Six posts lift a robot carriage's deck over a fixed cover, so 600 are needed a year. Each stands on a 35 mm steel plate, centred 25 mm from the plate's outer edge; the deck's seat lies 111 mm above that plate, its M12 screws come down on a pattern of 22 mm across by 50 mm along and reach 19 mm below the seat, and on two of the posts a 10 mm dowel in the centre reaches 22 mm below it. Measured from the post's centre, the cover's edge passes 30 mm inboard, and in an emergency stop one post takes up to 24 kN downward or 16 kN upward.

The cover's edge and the plate's edge leave little width, while the length is free. A solid block of 50 × 110 mm fits: it clears the cover by 5 mm and ends flush with the plate. Its direct stress is only 24,000 / (50 × 110) = 4 MPa; the room for threads sets the section. I saw it from S355 bar with some stock on top.

The post is welded to the plate. Its outer face is flush with the plate's edge, where a fillet would have no land, so both long bottom edges are bevelled 8 mm at 45 degrees and welded full.

After welding the top is milled to 111 mm, which brings all the posts on a plate to one height. Four M12 threads, 26 mm deep, take the deck's screws, each with about 4 kN of uplift. A 10 mm blind hole in the centre, 22 mm deep, takes the dowel on the two posts that have one.

CAD program (build123d, mm):

```python
"""Riser. Welded on the carrier, beside the cover's edge; the deck is screwed to it, and on two of the six posts dowelled."""

from build123d import *

BEAM_H = 200
BEAM_Z = 100
BEAM_TOP = BEAM_Z + BEAM_H
PLATE_BEVEL = 8
PAD_T = 25
SEAT_DEPTH = 5
RAIL_Z = BEAM_TOP + PAD_T - SEAT_DEPTH
BLOCK_H = 60
DECK_T = 30
DECK_TOP = 550
DECK_Z = DECK_TOP - DECK_T
CARRIER_T = 35
CARRIER_SEAT = 5
CARRIER_Z = RAIL_Z + BLOCK_H - CARRIER_SEAT
CARRIER_TOP = CARRIER_Z + CARRIER_T
RISER_W = 50
RISER_L = 110
RISER_HOLES = (22, 50)
RISER_SEAT = 1
RISER_H = DECK_Z + RISER_SEAT - CARRIER_TOP
SIDES = (-1, 1)
ON_FLOOR = (Align.CENTER, Align.CENTER, Align.MIN)
HANGING = (Align.CENTER, Align.CENTER, Align.MAX)


def grid(across, along, x=0, y=0):
    """The four corners of a hole pattern."""
    return [(x + i * across / 2, y + j * along / 2) for i in SIDES for j in SIDES]


def bores(plane, points, d, depth):
    """Holes from a plane into the piece that is being built."""
    for point in points:
        with Locations(plane.location * Pos(*point)):
            Cylinder(d / 2, depth, align=HANGING, mode=Mode.SUBTRACT)


def top(z):
    return Plane.XY.offset(z)


RISER_THREAD = 26
RISER_PIN_DEPTH = 22

with BuildPart() as riser:
    Box(RISER_W, RISER_L, RISER_H, align=ON_FLOOR)
    chamfer(riser.edges().filter_by(Axis.Y).group_by(Axis.Z)[0], PLATE_BEVEL)
    bores(top(RISER_H), grid(*RISER_HOLES), 12, RISER_THREAD)
    bores(top(RISER_H), [(0, 0)], 10, RISER_PIN_DEPTH)

result = riser.part
```
